- Closes the top of a robot controller's case and carries a second, 3 kg controller on four rubber feet.
- Datum: middle of the case's front edge; x right, y back.
- It lies between the front bezel at y = 0 and the back panel at y = 270. The case is 360 wide.
- The side walls have upright M4 threads at x = ±171, y = 30 and 240.
- A bar inside the back has M4 threads at x = -145, 0 and 145, y = 262.5.
- The second controller's feet stand at x = -92 and 98, y = 77 and 237.
- Mains voltage is inside, so a metal lid needs its own earth connection. The wire arrives at x = -100, y = 150, with slack for lifting.
- Must come off from above for service.

Nothing here needs a bend: the side walls, bezel and back panel already close the edges. The lid is a flat 360 x 269 mm sheet of 5052-H32, 2 mm thick, cut by laser and painted.

The gap between the bezel and the back panel is 270 mm. A lid of that depth has no play there, and paint of some 0.08 mm on each edge makes it about 0.16 mm too deep to drop in or lift out freely. So the front and rear edges each stand back by 0.5 mm, which leaves the painted lid some 0.8 mm of play in all.

Seven 4.5 mm holes take the M4 screws, four into the side walls and three into the rear bar. The rear row holds the long back edge down between the sides.

A 5 mm hole at x = -100, y = 150 takes a clinched earth stud. Its head is flush on the outside, and the hole lies between the front and rear feet, so the upper controller stands clear of it. The paint is left off around the stud inside, because the earth washer must touch metal. The hole is drilled, as the clinched part needs a clean bore.

CAD program (build123d, mm):

```python
"""Controller lid."""

import itertools
from types import SimpleNamespace as Sizes
from build123d import *

def pair(half, middle=0):
    return [middle - half, middle + half]


def row(first, pitch, count):
    return [first + k * pitch for k in range(count)]


PX = (1, 0, 0)
PY = (0, 1, 0)
NY = (0, -1, 0)
PZ = (0, 0, 1)
NZ = (0, 0, -1)
CLEAR = {3: 3.4, 4: 4.5, 5: 5.5, 6: 6.6, 8: 9}  # ISO 273 medium
STUD = Sizes(d=5, length=15)  # self-clinching
PLAY = 0.5  # to the bezel and to the back panel, with room for paint
CASE = Sizes(width=360, depth=270, height=135, sheet=2, foot=(30, 15), feet=(136, [20, 250]), screws_x=171, screws_y=[30, 240], screws_z=[8, 127],
             ribs=row(12, 10, 12), bezel=22, wall=3, panel=94, stop=(-134, 58), switch=(134, 58), ports=[3, 41], port_z=37, grip=17,
             web=(-3, -6), ledge=(-15, 13))
RACK = Sizes(axes="XZY", amplifiers=row(38, 51, 3), amplifier=50, processor_x=-68, processor=48, vent_x=-16, vent=54, rim=3, deep=150, body=(15, 119.7), face=1.5, lip=12,
             screws=[9.5, 125.5], socket=(7, 36), port_z=[34, 67], long_port_z=42, inlet=(-110, 64), rows=row(28.5, 19.5, 5), slot=15,
             duct=(19.5, 59, 114), end_wall=6, fan_z=92, earth_y=-122)
RACK.cards = pair(RACK.processor / 4, RACK.processor_x)
RACK.screws_x = [*RACK.cards, RACK.vent_x, *RACK.amplifiers]
RACK.bodies = [pair(width / 2 - RACK.rim, x) for x, width in [(RACK.processor_x, RACK.processor), *((x, RACK.amplifier) for x in RACK.amplifiers)]]
RACK_FACE = CASE.depth + CASE.sheet
RACK_RAIL = Sizes(side=15, long=328, tail=(-94, 5), play=0.3, screws=pair(145) + [0], y=[CASE.depth - 7.5, 160])
EARTH_POINTS = {name: Plane(origin, x_dir=ring, z_dir=way).location for name, origin, ring, way in (
    ("inlet", (-140, CASE.depth, 44), PX, NY), ("table", (-120, RACK_FACE, 34), NZ, PY), ("floor", (-100, 205, CASE.sheet), PY, PZ),
    ("supply", (-20, 98, CASE.sheet), PX, PZ), ("lid", (-100, 150, CASE.height - CASE.sheet), PY, NZ),
    *((axis, (x, 180, CASE.sheet), PY, PZ) for axis, x in zip(RACK.axes, row(2, -18, 3))))}


def spots(way, x, y, z):
    """A place at each combination of x, y and z, with its own z along way."""
    points = itertools.product(*(v if isinstance(v, (list, tuple)) else [v] for v in (x, y, z)))
    return [Plane(p, x_dir=PY if way[0] else PX, z_dir=way).location for p in points]


def outline(*corners):
    """A sketch through corners (x, y), or (x, y, radius) where they are rounded."""
    with BuildSketch() as sketch:
        Polygon(*[c[:2] for c in corners], align=None)
        for radius in sorted({c[2] for c in corners if len(c) > 2}):
            wanted = [Vector(c[:2]) for c in corners if c[2:] == (radius,)]
            fillet([v for v in sketch.vertices() if any((Vector(v) - w).length < 1e-5 for w in wanted)], radius)
    return sketch.sketch


def rectangle(xs, ys, radius=0):
    return outline(*[(x, y, radius) if radius else (x, y) for x, y in ((xs[0], ys[0]), (xs[1], ys[0]), (xs[1], ys[1]), (xs[0], ys[1]))])


def drill(places, d, depth):
    with Locations(*places):
        Cylinder(d / 2, depth, align=(Align.CENTER, Align.CENTER, Align.MAX), mode=Mode.SUBTRACT)


def within(frame, places):
    """Places of the product, seen from a piece that stands at frame."""
    return [frame.inverse() * p for p in places]


def case_sheet():
    extrude(rectangle(pair(CASE.width / 2), (PLAY, CASE.depth - PLAY), 1), amount=CASE.sheet)
    drill(spots(NZ, pair(CASE.screws_x), CASE.screws_y, 0), CLEAR[4], CASE.sheet)


LID_PLACE = Pos(0, 0, CASE.height - CASE.sheet)

with BuildPart() as lid:
    case_sheet()
    drill(spots(NZ, RACK_RAIL.screws, RACK_RAIL.y[0], 0), CLEAR[4], CASE.sheet)
    drill(within(LID_PLACE, [EARTH_POINTS["lid"]]), STUD.d, CASE.sheet)

result = lid.part
```
